- Screw of a hand clamp that presses a pad against a stand's 16 mm rod. All distances run outward from the rod's axis.
- Pad: 6 mm across, touching the rod at 8 mm, its back at 10.5 mm. A stem 3.9 mm across and 5 mm long points outward from it, and the stud must hold it for good.
- Brass bush in the arm: M8 x 1.25, from 9 to 23 mm. Stud and pad go in through it from outside.
- Plastic knob: moulded round the stud's outer end, between 28 and 55 mm. It must neither turn on the stud nor pull off.
- Tightened with 1 N m, at most 2 N m, which gives 2 / (0.2 x 0.008) = 1,250 N on the pad. Half a turn loosens it.
- Laboratory air, wiping with 70% ethanol.
- Quantity: 1,500 a year.

Turned from 8 mm stainless 303, the stud cuts easily, bears ethanol and runs against brass, so the thread is not prone to seize.

It is 40.5 mm long. The inner 17.5 mm reach from the knob to the pad's back. Their thread ends 25 mm from the rod's axis, 2 mm outside the bush, so the stud can still follow as the pad wears. The outer 23 mm are knurled for the plastic to grip, and stop 4 mm short of the knob's top, which covers the steel.

A hole 4 mm across and 6 mm deep in the tip takes the pad's stem, with 0.05 mm all round for the bonding compound and 1 mm spare at the bottom. The pad's shoulder therefore rests on the tip, not its stem on the hole's floor. The tip is chamfered to 6.2 mm to find the thread. The 6 mm pad bears on the ring round the hole: 1,250 / 15.7 mm² = 80 MPa, well within the steel's strength.

The model, in OpenSCAD:

```openscad
// Knob stud. z = 0 lies 28 mm from the rod's axis, and z points outward.
// The knob's end, above z = 0, is knurled.

$fn = 96;

ROD_D = 16;
PAD_T = 2.5;
PAD_HOLE = [4, 6];
KNOB_OUT = 28;
STUD_D = 8;
STUD_GRIP = 23;
STUD_FREE = KNOB_OUT - ROD_D / 2 - PAD_T;

// Revolves corners [diameter, z] about z.
module turned(corners) {
    rotate_extrude()
        polygon([for (c = corners) [c[0] / 2, c[1]]]);
}

hole = PAD_HOLE[0];
floor_z = PAD_HOLE[1] - STUD_FREE;

turned([
    [0, floor_z + 0.182 * hole],
    [hole, floor_z],
    [hole, -STUD_FREE],
    [STUD_D - 1.8, -STUD_FREE],
    [STUD_D, 0.9 - STUD_FREE],
    [STUD_D, STUD_GRIP],
    [0, STUD_GRIP]
]);
```
